Eight battery packs, each 192 x 86 x 132 mm and 4.38 kg, stand in two rows of four in the end bay of a drone. They need 6 mm between neighbours in a row for cooling air, which enters by slots in the floor under every pack, and 25 mm webbing straps hold each row down. The packs stand on foam combs, glued across the tray under both ends of each row: these raise them 6 mm, so that the air passes under them, and their 15 mm teeth keep the gaps. Sponge pads take up the play at the tray's ends. The bay is 398.6 mm long between a firewall and an end frame, and 390 mm is free across it, between the flanges of the drone's sides. Both end walls have M5 threads 11 mm above the floor, at ±30 and ±158 mm from the centre line. Jolts bring up to 1 kN from the packs, which are lifted out from above; 40 trays a year are needed.

The floor below carries the weight, so the tray's work is to keep the packs in place and anchor their straps. A light folded pan is enough: 1.2 mm 5052, laser-cut and bent at 2 mm radius.

It is 398 mm long, 0.6 mm less than the bay. A folded length scatters by about 0.5 mm, so a tray of the bay's full length could come out 0.5 mm too long to go in; at 398 mm even a long one has 0.1 mm to spare. Its screws then draw the end walls against the bay's. Across, four packs and three gaps take 4 x 86 + 3 x 6 = 362 mm, so a width of 375 leaves about 5 mm at each side.

The side walls are 70 mm high and carry 31 x 4 mm slots at 50 mm height, one at each end of both straps. The strap can then pull down over the packs. The end walls need only 28 mm, because the bay's own walls stand behind them. Eight M5 screws pass through them, about 125 N each at 1 kN.

Under each pack is an opening of 140 x 64 mm for air from the floor's slots. Its 15 mm corners leave a smooth grid of sheet that ties the four walls together.

The part in FreeCAD (millimetres):

```python
"""Battery tray."""

import math
import FreeCAD as App
import Part
from FreeCAD import Vector

SKIN_BEND = 2
FRAME_X = 844
OUTER_X = 440
BULK_T = 10
FIREWALL_T = 0.4
BAY_X = OUTER_X + BULK_T / 2 + FIREWALL_T
PACK_L = 192
PACK_W = 86
PACK_GAP = 0.5
DIVIDER_T = 6
TRAY_PLAY = 0.6  # in the bay's length, as a folded length scatters by about 0.5
TRAY_L, TRAY_W, TRAY_H, TRAY_T, TRAY_SCREW_Y, TRAY_SCREW_Z = FRAME_X - BAY_X - TRAY_PLAY, 375, 70, 1.2, (-158, -30, 30, 158), 11
WEB_W = 25
WEB_Z = 50
CLEAR = {3: 3.4, 4: 4.5, 5: 5.5, 6: 6.6, 8: 9, 10: 11}
X = Vector(1, 0, 0)
BOTH = (-1, 1)


def folded(t, r, length, out, height, corner):
    """A wall of sheet t thick with its bend at inside radius r. It runs along x, with its outer face at y = out and its top corners rounded."""
    start, bend = -length / 2, r + t
    s = math.sqrt(0.5)

    def at(y, z):
        return Vector(start, y, z)

    def on_bend(radius):
        return at(out - bend + radius * s, bend - radius * s)

    profile = Part.Wire([
        Part.Arc(at(out - bend, 0), on_bend(bend), at(out, bend)).toShape(),
        Part.LineSegment(at(out, bend), at(out, height)).toShape(),
        Part.LineSegment(at(out, height), at(out - t, height)).toShape(),
        Part.LineSegment(at(out - t, height), at(out - t, bend)).toShape(),
        Part.Arc(at(out - t, bend), on_bend(r), at(out - bend, t)).toShape(),
        Part.LineSegment(at(out - bend, t), at(out - bend, 0)).toShape(),
    ])
    wall = Part.Face(profile).extrude(X * length)
    corners = [e for e in wall.Edges if abs(e.CenterOfMass.z - height) < 1e-4 and abs(e.Length - t) < 1e-4]
    return wall.makeFillet(corner, corners)


def slot(x, z, length, width):
    """A slot along x, cut through the tray in y."""
    a, r, y = (length - width) / 2, width / 2, -TRAY_W
    profile = Part.Wire([
        Part.LineSegment(Vector(x - a, y, z - r), Vector(x + a, y, z - r)).toShape(),
        Part.Arc(Vector(x + a, y, z - r), Vector(x + a + r, y, z), Vector(x + a, y, z + r)).toShape(),
        Part.LineSegment(Vector(x + a, y, z + r), Vector(x - a, y, z + r)).toShape(),
        Part.Arc(Vector(x - a, y, z + r), Vector(x - a - r, y, z), Vector(x - a, y, z - r)).toShape(),
    ])
    return Part.Face(profile).extrude(Vector(0, 2 * TRAY_W, 0))


def window(x, y, length, width, corner):
    """A rounded rectangle through the floor, centred on x, y."""
    box = Part.makeBox(length, width, TRAY_T, Vector(x - length / 2, y - width / 2, 0))
    return box.makeFillet(corner, [e for e in box.Edges if e.BoundBox.ZLength > TRAY_T / 2])


ROW_X = [a * (PACK_L + PACK_GAP) / 2 for a in BOTH]
PACK_Y = [(k - 1.5) * (PACK_W + DIVIDER_T) for k in range(4)]

x, y, gap = TRAY_L / 2, TRAY_W / 2, 2 * (TRAY_T + SKIN_BEND)
back = TRAY_T + SKIN_BEND
floor = Part.makeBox(2 * (x - back), 2 * (y - back), TRAY_T, Vector(back - x, back - y, 0))
side = folded(TRAY_T, SKIN_BEND, 2 * (x - gap), y, TRAY_H, 8)
end = folded(TRAY_T, SKIN_BEND, 2 * (y - gap), x, 28, 5)
walls = [wall.rotated(Vector(0, 0, 0), Vector(0, 0, 1), angle)
         for wall, angle in ((side, 0), (side, 180), (end, 90), (end, 270))]
tray = floor.multiFuse(walls).removeSplitter()

cuts = [Part.makeCylinder(CLEAR[5] / 2, TRAY_T, Vector(k * x, at, TRAY_SCREW_Z), X * -k)
        for k in BOTH for at in TRAY_SCREW_Y]
cuts += [slot(at, WEB_Z, WEB_W + 6, 4) for at in ROW_X]
cuts += [window(a, b, 140, 64, 15) for a in ROW_X for b in PACK_Y]
tray = tray.cut(cuts).removeSplitter()

result = tray
Part.show(result)
```
